The wrist housing of a robot arm is open on top, for wiring. It needs a closure that also carries and cools a small motor drive.

- Datum: on the housing's top face, 62 mm straight above the point where the wrist's axis crosses the gripper's roll axis; x points to the gripper, and the wrist's axis runs along y.
- The opening runs from x -26.5 to 41 and from y -28 to 26. A narrower part, from y -13 to 13, goes on to x 48.
- The flat top reaches y 29 and -29, and ends at x 50. Along one side only 1 mm of it is left beside the opening.
- M3 threads, 7 mm deep, at x -30 and 45, y 17 and -17.
- The drive is 24 x 42 x 22 mm, weighs 30 g, hangs inside from x 10 to 34 and gives off heat upward.
- It must keep out rain, and come off with a hand tool to reach a plug.
- 60 a year.

Nothing here needs depth, so a flat plate does it, laser-cut from 2 mm 5052 sheet. The drive is stuck to its underside with thermal tape, and the metal above it sheds the heat. It comes away together with the lid, which opens up the wiring.

The plate is 84 x 58 mm. It reaches the edge of the flat top on both sides and at the front, and goes 7.5 mm past the opening at the rear, where the screws need the room. One side has only a 1 mm land, too narrow for a cord or a cut gasket, so the joint is made with liquid gasket.

Four M3 screws in 3.4 mm holes hold it. Corners are rounded to 3 mm, since the hand brushes against things.

The model, in CadQuery:

```python
"""Wrist lid."""

import cadquery as cq

COVER_T = 2
HOUSING_X = (-54, 50)
HOUSING_Y = 30
LID_SCREWS = [(x, y) for x in (-30, 45) for y in (-17, 17)]
CLEAR = {2.5: 2.9, 3: 3.4, 4: 4.5, 5: 5.5, 6: 6.6, 8: 9}


def make_wrist_lid():
    x0, x1 = -34, HOUSING_X[1]
    return (
        cq.Workplane("XY")
        .center((x0 + x1) / 2, 0)
        .rect(x1 - x0, 2 * (HOUSING_Y - 1))
        .extrude(COVER_T)
        .edges("|Z")
        .fillet(3)
        .cut(cq.Workplane("XY").pushPoints(LID_SCREWS).circle(CLEAR[3] / 2).extrude(COVER_T))
    )


result = make_wrist_lid()
```
